The back posts of our banquet chair end in a white moulded finial, and it needs something inside so the plastic isn't a solid lump. Taking the finial's top as datum and measuring down the post's axis: the ball is 32 mm across at its widest, 10 down; the neck is 24.5 across at about 20 down; the post's tube, 22 x 1.2 steel, ends open at 24 down.

Keep the plastic near 3 mm all over. Your piece has to close that tube against hot melt and wash water, and let the welding jig set its height, since tube lengths vary. Loads are only handling: someone dragging the chair by one finial, say 80 N. 100,000 a year.

I follow the ball from inside. A head 26 mm across leaves 3 mm of plastic at the widest point, and its crown lies 3 mm under the top. Below it the piece narrows to 18 mm at the neck, which leaves about 3.25.

Under the neck a 19.2 mm spigot enters the tube's 19.6 bore. It slides, so the jig sets the height whatever the tube's length, and it reaches 5 mm in. It also shows 1.5 mm above the tube's end, where a weld all round closes the joint.

At this volume I would cold-head it from C10C, which is soft enough to form and welds well. Turning would waste about half of a 26 mm bar. A 12 mm hollow from below takes out weight and stops 11 mm under the finial's top, so the crown stays closed and the tube is sealed. The neck is rolled after heading. It is zinc-plated with the welded frame.

The model, in FreeCAD:

```python
"""Finial core. Its spigot slides in the upright's tube to the jig's height, and is welded all round."""

import FreeCAD as App
import Part
from FreeCAD import Vector

LEG_TUBE, LEG_WALL = 22, 1.2
LEG_BORE = LEG_TUBE - 2 * LEG_WALL
SPIGOT_END = 29
SPIGOT_D = LEG_BORE - 0.4
SPIGOT_BORE = 12
KNOB_D, KNOB_DEPTHS, KNOB_RADII = 26, (3, 4.5, 14.5), (6, 4)  # its crown, and the upper and lower end of its rim
GROOVE_D, GROOVE, HOLLOW_END = 18, (17.5, 22.5), 11

crown, upper, lower = KNOB_DEPTHS
spigot, neck = SPIGOT_D / 2, GROOVE_D / 2
knob = [(0, crown), (KNOB_D / 2, upper), (KNOB_D / 2, lower)]
shank = [(spigot, GROOVE[0]), (neck, GROOVE[0]), (neck, GROOVE[1]), (spigot, GROOVE[1]), (spigot, SPIGOT_END), (0, SPIGOT_END)]

points = [Vector(r, 0, -z) for r, z in knob + shank]
profile = Part.Face(Part.makePolygon(points + points[:1]))
part = profile.revolve(Vector(0, 0, 0), Vector(0, 0, 1), 360)


def edges_at(shape, z):
    return [e for e in shape.Edges if all(abs(v.Z - z) < 1e-4 for v in e.Vertexes)]


part = part.makeFillet(KNOB_RADII[1], edges_at(part, -lower))
part = part.makeFillet(KNOB_RADII[0], edges_at(part, -upper))

bore = Part.makeCylinder(SPIGOT_BORE / 2, SPIGOT_END - HOLLOW_END, Vector(0, 0, -SPIGOT_END))

result = part.cut(bore)
Part.show(result)
```
